- Battery and payload rest on pads on an aircraft's top deck. This one lies on each side of the centre line, near the front strap.
- Datum: the deck's centre line and the strap's middle, x aft.
- The deck's edge is at y = 24.5 mm.
- Button screw heads, 5.7 mm across and 1.65 mm high, stand at x = -31.5 and 37.5, y = 20. The pack must not touch them.
- Vents beyond x = -22 and x = 23, out to y = 10.5, stay open.
- The pad must keep the pack from sliding and stay put when the pack is lifted off.
- Load: 13 N at rest, 39 N on landing.
- Dry weather, -10 to 35 °C.
- 4,000 a year, at low cost.

Height comes first: the screw heads stand 1.65 mm above the deck, so a 2 mm pad holds the pack 0.35 mm clear of them. Compression doesn't use that up, because 39 N on about 570 mm² is only 0.07 MPa.

Rubber grips the pack's wrapping. Sheet with adhesive on one face, die-cut, gives the finished part in one stroke without a mould, and it needs no holes in the deck.

The pad is 48 mm long and runs from y = 10.5 to 24, which keeps it 0.5 mm inside the deck's edge and off the vents. Its outer corners are cut away, and all corners are rounded by 1 mm so that they don't start to peel.

The outline is symmetrical fore and aft about the strap's middle. Given a half turn, the same pad fits the other side with its adhesive still facing down, so one die is enough.

CAD program (build123d, mm):

```python
"""Front pad. The strap's middle is at x = -3 here; y runs from the deck's centre line, and the deck is z = 0."""

from build123d import *

PAD_T, PAD_R = 2, 1
FRONT_PAD = [(-27, 11), (-24, 10.5), (-20, 12), (14, 12), (18, 10.5), (21, 11), (21, 20), (16, 24), (-22, 24), (-27, 20)]


def outline(points, radius=0):
    """A face with these corners, rounded."""
    area = sum(a[0] * b[1] - b[0] * a[1] for a, b in zip(points, [*points[1:], points[0]]))
    with BuildSketch() as face:
        Polygon(*(points if area > 0 else points[::-1]), align=None)
        if radius:
            fillet(face.vertices(), radius)
    return face.sketch


with BuildPart() as pad:
    extrude(outline(FRONT_PAD, PAD_R), PAD_T)

result = pad.part
```
